Cables leave the end cap of a crawler's front electronics housing and turn inboard behind it. They need a flat surface beside the cap to rest against, so that they don't chafe on the cap's rim.

- Datum: the housing's axis, seen on the cap's outer face. Measure rearward and up.
- The surface must cover from 165 to 335 mm rearward, and from 110 mm below to 110 mm above the axis; near the cap it must reach 190 mm up.
- The cap is painted aluminium. Its M6 screws lie on a radius of 182.5 mm; the two nearest are 22.5° above and below the rearward direction, and longer ones can be fitted.
- The nearest plug in the cap reaches 151 mm rearward.
- Load: the cables' weight, and a hand's push.
- Sea water and sunlight. Two a year.

The surface is flat and hardly loaded, so I cut it by laser from 5 mm 6061 and bend nothing. The cap is aluminium too, so the joint doesn't corrode as a steel plate's would.

It needs no bracket. Two 6.6 mm holes, 169 mm behind the axis and 140 mm apart, fit the cap's own screws, which only have to be 5 mm longer. The front edge stands at 155 mm: far enough forward to leave metal round the holes, and 4 mm clear of the nearest plug.

The outline is five-sided and runs back to 350 mm, a little past the area asked for. Its corners are rounded at 10 mm by the cap and 15 mm elsewhere, but that rounds only the outline. Cables bend round the plate's edges, and left square from the laser these would cut their jackets. So before the plate is anodised, its outer edge is rounded to 2 mm on both faces, all the way round. Anodising protects it.

CAD program (FreeCAD, mm):

```python
"""Cable plate. From the housing's axis, x runs rearward and z up; y = 0 is the middle of the plate's thickness, 2.5 mm off the cap's face."""

import FreeCAD as App
import Part
from FreeCAD import Vector
from math import acos, atan2, cos, dist, radians, sin, tau

CLEAR = {3: 3.4, 4: 4.5, 6: 6.6, 8: 9, 10: 11, 12: 13.5, 16: 17.5, 20: 21}


def polar(r, angle, centre=(0, 0)):
    return centre[0] + r * cos(radians(angle)), centre[1] + r * sin(radians(angle))


def ring(r, count, first=0, centre=(0, 0)):
    return [polar(r, first + 360 * k / count, centre) for k in range(count)]


def tangents(circles):
    """For circles (x, z, r), taken counter-clockwise: where a taut line meets each and how far it wraps it."""
    normals = [atan2(b[1] - a[1], b[0] - a[0]) - acos((a[2] - b[2]) / dist(a[:2], b[:2])) for a, b in zip(circles, [*circles[1:], circles[0]])]
    return [(c, normals[k - 1], (normals[k] - normals[k - 1]) % tau) for k, c in enumerate(circles)]


def rim(circle, angle, y):
    return Vector(circle[0] + circle[2] * cos(angle), y, circle[1] + circle[2] * sin(angle))


POD_R = 190
POD_BORE = 350
POD_SCREWS = ring((POD_R + POD_BORE / 2) / 2, 8, 22.5)
TRAY_T = 5
TIE_SCREWS = [p for p in POD_SCREWS if p[0] > 0.8 * POD_R]


def outline(circles, y):
    """The face inside a taut line round circles (x, z, r)."""
    wraps, edges = tangents(circles), []
    for (circle, first, sweep), (after, angle, _) in zip(wraps, [*wraps[1:], wraps[0]]):
        edges.append(Part.Arc(*(rim(circle, first + sweep * k / 2, y) for k in range(3))).toShape())
        edges.append(Part.LineSegment(rim(circle, first + sweep, y), rim(after, angle, y)).toShape())
    return Part.Face(Part.Wire(edges))


circles = [(POD_R - 25, -110, 10), (335, -125, 15), (335, 110, 15), (270, 215, 15), (POD_R - 25, 190, 10)]
t = TRAY_T
eyes = TIE_SCREWS
d = CLEAR[6]

part = outline(circles, -t / 2).extrude(Vector(0, t, 0))

# Cables bend round the outer edge, so it is rounded on both faces
part = part.makeFillet(2, [e for e in part.Edges if abs(e.CenterOfMass.y) > t / 2 - 0.01])

part = part.cut([Part.makeCylinder(d / 2, t, Vector(x, -t / 2, z), Vector(0, 1, 0)) for x, z in eyes])

result = part
Part.show(result)
```
